With one handle a technician pulls a closed rack console of up to 8 kg out on its slides, then raises its lid. It sits on the lid's free edge. Datum: hinge axis, mid-width; y up the lid, z to the user's side; mm.

- The lid's metal back has two ears, x = ±170 to ±217, up to y = 348, with their front at z = -7. Seats raised to z = -4.5 have 3.4 holes for 2.9 tapping screws at x = ±182 and ±204, y = 323.
- The lid frame ends at y = 312. Its two tabs at x = ±193, 20 wide, 2 thick and 3 long, lie on the ears and must be held down.
- With the lid closed, the base's front face is at y = 316, from about z = 16 to 33. Fingers need at least 22 between it and the grip.
- Room: x to ±225, y to 400, z from -9 to 33.
- Load: 100 N at the middle of the grip, in any direction.
- 20,000 a year, 0 to 40 °C.

A long grip under 100 N is a bending problem. The crossbar spans 268 mm between the ends of its opening. As a simply supported beam it carries 100 x 268 / 4 = 6.7 N m.

It is a channel, about 10.5 x 13 mm with 2.4 mm walls, stressed to about 45 MPa. Plain ABS would yield there. Glass-filled polyamide, PA6-GF30, has about twice that strength even when moist.

The channel is open at the back, so it moulds without slides, and seven ribs keep its walls apart.

The bar lies at z = 12 to 25, in front of the closed base, with about 27 mm for fingers. Its slanted ends widen into hollow feet that cover the ears.

Each foot has two screw bosses and a pocket, 20.6 wide and 2 high, that traps the frame's tab against the ear. The frame needs no screws along this edge.

The part in FreeCAD (millimetres):

```python
"""Handle."""

import FreeCAD as App
import Part
from FreeCAD import Vector
from math import radians, tan

WIDTH = 436
DIMPLE_H = 2.5
BOSS_D, PILOT = 6.4, 2.3  # for 2.9 tapping screws
FACE_Z = 8.5
BACK_Z = -7
LID_TOP = 312
LID_SEAT = BACK_Z + DIMPLE_H
HANDLE_FOOT, SHOULDER, BAR, BAR_TOP, HANDLE_WALL = LID_TOP + 0.2, 335, 343.5, (152, 354), 2.4
OPENING_X, FLANK = 134, 42  # half the opening under the crossbar, and the slant of its flanks
BAR_Z, EAR_X = (12, 25), 170  # the crossbar stands forward, in front of the closed base
HANDLE_SCREWS = [(s * x, 323) for s in (-1, 1) for x in (182, 204)]
TAB_X, TAB = 193, (20, 4, 2)  # the handle traps these tabs of the frame
UP = Vector(0, 0, 1)


def mirrored(half):
    return half + [(-x, y) for x, y in reversed(half)]


def prism(points, direction):
    return Part.Face(Part.makePolygon(points + points[:1])).extrude(direction)


def handle_body(inset=0):
    root = OPENING_X + (BAR - HANDLE_FOOT) / tan(radians(FLANK))
    half = [(OPENING_X, BAR), (root, HANDLE_FOOT), (WIDTH / 2, HANDLE_FOOT), (WIDTH / 2, SHOULDER), BAR_TOP]
    outline = [Vector(x, y, BACK_Z) for x, y in mirrored(half)]
    # inward normals of the sides
    normals = [UP.cross(b - a).normalize() for a, b in zip(outline, outline[1:] + outline[:1])]
    if inset:
        outline = [
            p + (m + n) * (inset / (1 + m.dot(n)))
            for p, m, n in zip(outline, normals[-1:] + normals[:-1], normals)
        ]
    height = BAR_Z[1] - BACK_Z - inset
    body = prism(outline, UP * height)

    # draft: a wedge off each side, and a cone round each inner corner of the opening
    reach = height + 1
    lean = reach * tan(radians(0.6))
    waste = []
    for a, b, n in zip(outline, outline[1:] + outline[:1], normals):
        waste.append(prism([a - n, a, a + n * lean + UP * reach, a - n + UP * reach], b - a))
    for corner, start in ((outline[0], 90 - FLANK), (outline[-1], 90)):
        cone = Part.makeCone(0, lean, reach, corner, UP, FLANK)
        cone.rotate(corner, UP, start)
        waste.append(cone)
    body = body.cut(waste)

    slopes = [(Vector(0, HANDLE_FOOT, FACE_Z), Vector(0, -1, 2))]
    slopes += [(Vector(s * WIDTH / 2, 0, FACE_Z + 1), Vector(s, 0, 4)) for s in (-1, 1)]
    for origin, normal in slopes:
        slab = Part.makeBox(1000, 1000, 200, Vector(-500, -500, -inset))
        slab.Placement = App.Placement(origin, App.Rotation(UP, normal))
        body = body.cut(slab)
    return body.removeSplitter()


def handle_relief():
    """The room behind the crossbar."""
    profile = mirrored([(EAR_X, BACK_Z), (OPENING_X, BAR_Z[0])])
    return prism([Vector(x, BAR - 100, z) for x, z in profile], Vector(0, 200, 0))


def screw_cone(x, y, r1, r2, height):
    return Part.makeCone(r1, r2, height, Vector(x, y, LID_SEAT))


pocket = handle_body(HANDLE_WALL)
pocket = pocket.makeFillet(HANDLE_WALL / 2, [e for e in pocket.Edges if e.BoundBox.ZMax > BACK_Z + 1])
for x, y in HANDLE_SCREWS:
    pocket = pocket.cut(screw_cone(x, y, BOSS_D / 2 - 0.2, BOSS_D / 2 + 0.2, 25))
rib = prism(
    [Vector(x, BAR - 20, BAR_Z[0] + z) for x, z in [(-0.6, 0), (0.6, 0), (0.8, 15), (-0.8, 15)]],
    Vector(0, 40, 0),
)
for i in range(-3, 4):  # ribs
    pocket = pocket.cut(rib.translated(Vector(40 * i, 0, 0)))
rib_edges = [
    e
    for e in pocket.Edges
    if BAR_Z[0] + 1 < e.BoundBox.Center.z < BAR_Z[1]
    and abs(e.BoundBox.Center.x) < 3 * 40 + 1
    and e.BoundBox.XLength < 1
]
pocket = pocket.makeFillet(HANDLE_WALL / 4, rib_edges)

handle = handle_body().cut(pocket).cut(handle_relief())
for x, y in HANDLE_SCREWS:
    handle = handle.cut(screw_cone(x, y, PILOT / 2 + 0.1, PILOT / 2 - 0.1, 15.5))
for s in (-1, 1):
    length, width = TAB[0] + 0.6, 2 * TAB[1]
    corner = Vector(s * TAB_X - length / 2, HANDLE_FOOT - width / 2, BACK_Z)
    handle = handle.cut(Part.makeBox(length, width, TAB[2], corner))

result = handle.removeSplitter()
Part.show(result)
```
